The inner half of a toy robot's left forearm closes on the outer half in the arm's mid-plane and traps both elbow and wrist; heights are given below the elbow axis. At the elbow an upper-arm tongue, 8 mm wide with a 9.4 mm end radius, turns 60 degrees forward on the outer half's 6 mm pivot, which ends 5.2 mm inward of the mid-plane, while a ring on the outer side presses the tongue inward and the upper arm's flat underside lies 7 mm above the axis. The hand has an 8 mm neck from 40.5 to 37.3 mm, an 11 mm flange up to 35.3 mm with an outward lug 5 mm wide and 7.9 mm in reach, and a 6 mm spigot 1 mm higher with gate pips on its end; it turns 90 degrees each way, braked by a 6 x 1.5 mm ring squeezed to 1.2 mm. The outer half's second spigot, 4.1 mm, stands at 28 mm and ends 1.4 mm inward; both take 2 x 8 screws, for 200,000 toys a year.

Hand and upper arm are laid in the outer half first, and this half shuts them in. It is an ABS moulding with 1.6 mm walls, pulled inward, with both screws on the side that faces the body.

At the elbow a round pad stands 4 mm from the mid-plane. The tongue bears on it round the pivot, while the slot beside it is 0.25 mm deeper and does not rub. The top is flat behind the elbow and slopes 60 degrees in front, so the upper arm's underside stops it at both ends.

In the cuff a collar holds the hand's neck under its flange. A T-shaped rib above presses the ring, 1.2 mm over the flange, and arches over the spigot so that its pips touch nothing. Two ribs, 6 mm before and behind the axis, start 2.5 mm inward of the mid-plane. That is half the lug's width, so the lug meets them at 90 degrees.

The part in CadQuery (millimetres):

```python
"""Left forearm inner. z points up the arm, and the elbow axis lies at z = -39.5; the mid-plane is x = 0."""

import math
import cadquery as cq

WALL = 1.6
DRAFT, RIB_DRAFT, SKIN_DRAFT = 1, 0.6, 1.5
SHUT_DRAFT = 3  # the edge of a notch, along which cavity and core shut on each other
RIB = 1.2
PLAY = 0.2  # on the diameter of a moulded pivot
FAR = 45  # beyond every shell
CLEAR_D = 2.3
SPIGOT_D = 4.1
SPIGOT_IN = 1.2
WELL_D, WELL_TUBE_D, WELL_FLOOR = 4.6, 7, 1.6
SEAT = 1.4  # from the parting to where boss and well meet
RING_BORE, RING_CORD, RING_SQUEEZE = 6, 1.5, 0.3  # friction O-ring
ELBOW_RANGE = (0, 60)
ELBOW_Z = -39.5
ELBOW_R = 7
TONGUE_W = 8
PIVOT_D = 6
WRIST_Z = -80
WRIST_D = 8
WRIST_L = 3.2
WRIST_FLANGE_D = 11
WRIST_FLANGE_T = 2
WRIST_LUG = 5
FOREARM = ((-73, -10.2, 10.2, 10, 10.3, 2.6), (-60, -10.8, 10.8, 10.6, 11, 2.8), (-46, -10.8, 10.8, 11, 11, 3), (-30, -10, 10, 10.2, 10.8, 3))
CUFF_Z, CUFF_D = -71.5, 23.6
FOREARM_PLATE_Z, FOREARM_RELIEF = (-72, -46), 0.9
FOREARM_SCREW = (0, -67.5)
sin, cos, tan = (lambda a, f=f: f(math.radians(a)) for f in (math.sin, math.cos, math.tan))


def polar(at, r, angle):
    return at[0] + r * cos(angle), at[1] + r * sin(angle)


def spot(a, b, h=0):
    """The point at y = a and z = b, h deep from the parting."""
    return cq.Vector(-h, a, b)


def post(at, d, h0, h1, draft):
    """A round post or hole, d across at h0, that widens toward h1 by its draft."""
    length = h1 - h0
    return cq.Workplane(obj=cq.Solid.makeCone(d / 2, d / 2 + length * tan(draft), length, spot(*at, h0), cq.Vector(-1, 0, 0)))


def upright(d, z0, z1):
    """A cylinder on the axis of the wrist."""
    return cq.Workplane("XY", origin=(0, 0, z0)).circle(d / 2).extrude(z1 - z0)


def outline(workplane, corners, inset=0):
    """A closed wire through corners (a, b) or (a, b, radius), moved in by inset."""
    points = [cq.Vector(c[0], c[1]) for c in corners]
    turn = math.copysign(1, sum(p.cross(q).z for p, q in zip(points, points[1:] + points[:1])))
    for k, corner in enumerate(corners):
        into, out = (points[k] - points[k - 1]).normalized(), (points[(k + 1) % len(points)] - points[k]).normalized()
        bend = math.atan2(into.cross(out).z, into.dot(out))
        left = cq.Vector(-(into + out).y, (into + out).x).normalized()
        tip = points[k] + left * (turn * inset / math.cos(bend / 2))
        r = leg = 0
        if len(corner) > 2:
            r = max(corner[2] - inset * turn * math.copysign(1, bend), 0.2)
            leg = r * abs(math.tan(bend / 2))
        start = tip - into * leg
        workplane = workplane.lineTo(start.x, start.y) if k else workplane.moveTo(start.x, start.y)
        if r:
            workplane = workplane.threePointArc(tip + left * math.copysign(r / math.cos(bend / 2) - r, bend), tip + out * leg)
    return workplane.close()


def slab(corners, h0, h1, draft, inset=0):
    """An outline drawn from h0 to h1; it widens by its draft."""
    near = outline(cq.Workplane("YZ", origin=(-h0, 0, 0)), corners, inset)
    far = outline(cq.Workplane("YZ", origin=(-h1, 0, 0)), corners, inset - abs(h1 - h0) * tan(draft))
    return cq.Workplane(obj=cq.Solid.makeLoft([near.val(), far.val()], True))


def box(a0, a1, b0, b1):
    return (a0, b0), (a1, b0), (a1, b1), (a0, b1)


def both(half):
    """A symmetric outline from its right half."""
    return (*half, *((-a, b) for a, b in reversed(half)))


def halved(body, inset=0):
    """Rooms reach a little past the parting, skins end on it."""
    past = 0.3 if inset > 0 else 0
    return body.intersect(cq.Workplane("YZ", origin=(past, 0, 0)).rect(4 * FAR, 4 * FAR).extrude(-2 * FAR))


def smooth(xs, values):
    """A curve through the values that never overshoots them."""
    rates = [(v - u) / (b - a) for a, b, u, v in zip(xs, xs[1:], values, values[1:])]
    slopes = [rates[0], *(2 * p * q / (p + q) if p * q > 0 else 0 for p, q in zip(rates, rates[1:])), rates[-1]]

    def value(x):
        k = min(max(sum(a <= x for a in xs) - 1, 0), len(xs) - 2)
        h = xs[k + 1] - xs[k]
        t = min(max((x - xs[k]) / h, 0), 1)
        return (1 + 2 * t) * (1 - t) ** 2 * values[k] + t * (1 - t) ** 2 * h * slopes[k] + t * t * (3 - 2 * t) * values[k + 1] + t * t * (t - 1) * h * slopes[k + 1]
    return value


def profile(rows, inset=0):
    """For a body of rows: its two edges on the parting, its depth and its fullness, at any z."""
    zs = [r[0] for r in rows]
    low, high, deep, full = (smooth(zs, [sign * r[k] for r in rows]) for k, sign in ((1, -1), (2, 1), (3, 1), (5, 1)))
    inside = lambda f, z: (min if inset > 0 else max)(f(z + inset * sin(t)) - inset * cos(t) for t in range(-90, 91, 6))
    return lambda z: (-inside(low, z), inside(high, z), inside(deep, z), full(z))


def hull(rows, inset=0, sections=10):
    """Half of a smooth body lofted along z, moved in by inset. Its sides and ends lean in from the parting. A room runs past the lower end."""
    shape, past = profile(rows, inset), 0.6
    z0, z1 = rows[0][0] - abs(inset), rows[-1][0] - inset
    fine = [(z, *shape(z)) for z in (z0 + (z1 - z0) * k / 120 for k in range(121))]
    run = [0]
    for p, q in zip(fine, fine[1:]):
        run.append(run[-1] + math.hypot(q[0] - p[0], max(abs(v - u) for u, v in zip(p[1:4], q[1:4]))))
    height, wires = smooth(run, [f[0] for f in fine]), []
    for k in range(sections):
        z = height(run[-1] * k / (sections - 1))
        a0, a1, deep, n = shape(z)
        half, tilt, points = (a1 - a0) / 2, tan(DRAFT) * (1 - 2 * k / (sections - 1)), []
        for t in range(0, 181, 10):
            r = (abs(cos(t)) ** n + abs(sin(t)) ** n) ** (-1 / n)
            h = (deep + past) * r * sin(t) - past
            points.append(spot((a0 + a1) / 2 + (half - h * tan(SKIN_DRAFT)) * r * cos(t), z + tilt * h, h))
        ends = [spot(-tan(SKIN_DRAFT), s * tilt, s) * ((deep + past) * math.pi / 18) for s in (1, -1)]
        curve = cq.Edge.makeSpline(points, tangents=ends, parameters=list(range(19)), scale=False)
        wires.append(cq.Wire.assembleEdges([curve, cq.Edge.makeLine(points[-1], points[0])]))
    return halved(cq.Workplane(obj=cq.Solid.makeLoft(wires)), inset)


def well(at, seat=SEAT):
    return post(at, WELL_D, seat + WELL_FLOOR, FAR, RIB_DRAFT)


def screw_hole(at, seat=SEAT, spigot=SPIGOT_D):
    """The screw's hole through a well's floor, and the socket for the other half's spigot."""
    holes = [(0, seat - SPIGOT_IN - 0.1), (spigot / 2 + 0.2, seat - SPIGOT_IN - 0.1), (spigot / 2 + 0.05, seat), (CLEAR_D / 2, seat),
             (CLEAR_D / 2, seat + WELL_FLOOR + 0.1), (0, seat + WELL_FLOOR + 0.1)]
    plane = cq.Plane(origin=(0, *at), xDir=(0, 1, 0), normal=(0, 0, 1))
    return cq.Workplane(plane).polyline(holes).close().revolve(360, (0, 0), (0, 1))


ELBOW = (0, ELBOW_Z)
RING_GAP = RING_CORD - RING_SQUEEZE
WRIST_FLANGE = (WRIST_Z + WRIST_L, WRIST_Z + WRIST_L + WRIST_FLANGE_T)


def forearm_form(inset=0):
    """The top is flat behind the elbow and slopes in front of it: these two faces are the elbow's stops."""
    corner = (-ELBOW_R * tan(ELBOW_RANGE[1] / 2), ELBOW_Z + ELBOW_R)
    top = ((*corner, ELBOW_R - 0.6), polar(corner, 25, 180 + ELBOW_RANGE[1]), (-30, -20), (30, -20), (30, corner[1]))
    r, low, high = CUFF_D / 2 - inset, WRIST_Z + inset, CUFF_Z - inset
    side = [(r, low + 2), (r, high - 0.4), (7.5, high), (7.5, high + 4), (2, high + 4)] if inset else [(r, low + 2.4, 2), (r, high - 1, 1), (r - 1, high), (2, high + 0.2)]
    cuff = [(0, low), (2, low), (r - 1.6, low + 0.2), *side, (0, side[-1][1])]
    cuff = halved(outline(cq.Workplane("XZ"), cuff).revolve(360, (0, 0), (0, 1)), inset)
    arm = hull(FOREARM, inset)
    if not inset:
        arm = arm.union(hull(FOREARM, -FOREARM_RELIEF).intersect(slab(box(-20, -7.5, *FOREARM_PLATE_Z), -1, FAR, -RIB_DRAFT)))
    return arm.cut(slab(top, -1, FAR, RIB_DRAFT, 0.05 - inset)).union(cuff)


def forearm_shell(*inside):
    """The wrist's flange lies between the collar and a T-rib that presses the friction ring on it. The rib arches over the wrist's spigot and the pips of its gates."""
    collar = slab(box(-6.5, 6.5, WRIST_Z, WRIST_FLANGE[0]), -1, FAR, RIB_DRAFT, tan(RIB_DRAFT) * 6)
    face, boss = WRIST_FLANGE[1] + RING_GAP, FOREARM_SCREW[1] - 1.5
    rib = slab(both(((2, face), (2, face + RIB), (RIB / 2, face + RIB), (RIB / 2, boss))), SEAT - SPIGOT_IN, FAR, RIB_DRAFT, tan(RIB_DRAFT) * 4)
    arch = upright(RING_BORE + 0.4, face - 0.2, face + RIB + 0.2)
    room = forearm_form(WALL)
    for body in (collar, rib.cut(arch), *inside):
        room = room.cut(body)
    # The elbow's notch leans, so that the mould shuts off on its edges.
    notch = slab(box(-14, 14, ELBOW_Z - 6.2, -28), TONGUE_W / 2 + 0.25, -1, SHUT_DRAFT, 0.1)
    wrist = upright(WRIST_D + PLAY, WRIST_Z - 1, WRIST_FLANGE[0] + 0.1)
    return forearm_form().cut(room).cut(notch).cut(wrist)


ELBOW_SEAT = TONGUE_W / 2 + SPIGOT_IN


def make_left_forearm_inner():
    """Two ribs in the cuff stop the wrist."""
    stops = [slab(box(s * (WRIST_FLANGE_D / 2 + 0.5), s * 12, WRIST_Z, WRIST_FLANGE[1]), WRIST_LUG / 2, FAR, RIB_DRAFT) for s in (-1, 1)]
    elbow_tube = post(ELBOW, PIVOT_D + 2.6, TONGUE_W / 2 + 0.25, FAR, RIB_DRAFT)
    well_tube = post(FOREARM_SCREW, WELL_TUBE_D, SEAT - SPIGOT_IN, FAR, RIB_DRAFT)
    elbow_face = cq.Workplane("YZ", origin=spot(*ELBOW, TONGUE_W / 2).toTuple()).circle((PIVOT_D + 2.4) / 2).extrude(-0.5)
    return (
        forearm_shell(elbow_tube, well_tube, *stops)
        .union(elbow_face)
        .cut(well(FOREARM_SCREW))
        .cut(screw_hole(FOREARM_SCREW))
        .cut(well(ELBOW, ELBOW_SEAT))
        .cut(screw_hole(ELBOW, ELBOW_SEAT, PIVOT_D - 0.2))
    )


result = make_left_forearm_inner()
```
